- Ends the swing of a robot's wrist joint in both directions, by standing in the path of two lugs on the moving hand.
- It stands on an aluminium wall, 150 mm from the joint's axis. Heights count from that wall's face.
- The wall has a seat 44 in diameter and 8 deep, with an M12 thread 27 deep in its floor.
- A polyurethane sleeve, 44 outside and 30 long, goes round the part and is bored to suit it.
- The lugs' flanks begin 4 mm above the face and reach past the sleeve's end.
- The joint's peak torque of 2,000 N m acts on a 100 mm lever, so 20 kN arrives sideways from either side.
- Dust and hose water reach it.
- 300 a year.

The 20 kN should go into the wall through a wide foot, not through the screw's shank. The foot is 43.8 in diameter and fills the 8 mm seat, so it presses on the aluminium with 20,000 / (44 × 8) = 57 MPa.

Contact runs from 4 to 30 above the face, so the force acts about 17 up. On a 28 mm pin with a 13.5 hole, that bends the root with 340,000 / 2,040 = 167 MPa. Quenched and tempered 42CrMo4 carries this with ample reserve.

The pin stands 32 high, 2 more than its sleeve. A 19 mm counterbore, 13 deep, hides the M12 head. To keep the foot from tipping, the screw must clamp with about 20 × 25 / 22 = 23 kN, which an M12 gives.

Every surface is round about one axis, so it is turned from bar, head first, and then given a zinc flake coat. Blackening would hardly protect steel that hose water reaches, and the pin would rust. The coat is about 0.01 mm thick, for which the foot's play of 0.1 mm all round leaves room. It is baked on well below the heat at which the steel was tempered, so the pin keeps its strength. The model below shows the pin's sizes before coating.

The model, in build123d:

```python
"""Stop pin, drawn before its zinc flake coat, which adds about 0.01 to each surface."""

import math
from build123d import *

CLEAR = {3: 3.4, 4: 4.5, 5: 5.5, 6: 6.6, 8: 9, 10: 11, 12: 13.5, 14: 15.5, 16: 17.5, 24: 26}  # ISO 273 medium
STOP_PIN_D = 28
STOP_PIN_LENGTH = 32
STOP_PIN_GRIP = 19
STOP_SEAT = 44
STOP_SEAT_DEPTH = 8


def outline(points):
    """A face through (x, y) corners; a third number rounds that corner."""
    points = [p for p, q in zip(points, [*points[1:], points[0]]) if p[:2] != q[:2]]
    face = Face(Wire.make_polygon([(*p[:2], 0) for p in points]))
    for x, y, r in (p for p in points if len(p) > 2):
        face = face.fillet_2d(r, [min(face.vertices(), key=lambda v: math.hypot(v.X - x, v.Y - y))])
    return face


def turn(profile, at=Plane.XY, mode=Mode.ADD):
    """Revolves (radius, height) corners about a plane's normal."""
    revolve(Plane(at.origin, x_dir=at.x_dir, z_dir=-at.y_dir) * outline(profile), Axis(at.origin, at.z_dir), mode=mode)


def stop_pin_profile():
    """The outside from the foot to the head, then the counterbore."""
    r, foot, top = STOP_PIN_D / 2, STOP_SEAT / 2 - 0.1, STOP_PIN_LENGTH
    return ([(foot - 0.5, -STOP_SEAT_DEPTH), (foot, 0.5 - STOP_SEAT_DEPTH), (foot, 0), (r, 0), (r, top - 1.5), (r - 1.5, top)],
            [(9.5, top), (9.5, STOP_PIN_GRIP), (CLEAR[12] / 2, STOP_PIN_GRIP)])


outside, counterbore = stop_pin_profile()
with BuildPart() as pin:
    turn([*outside, *counterbore, (CLEAR[12] / 2, -STOP_SEAT_DEPTH)])

result = pin.part
```
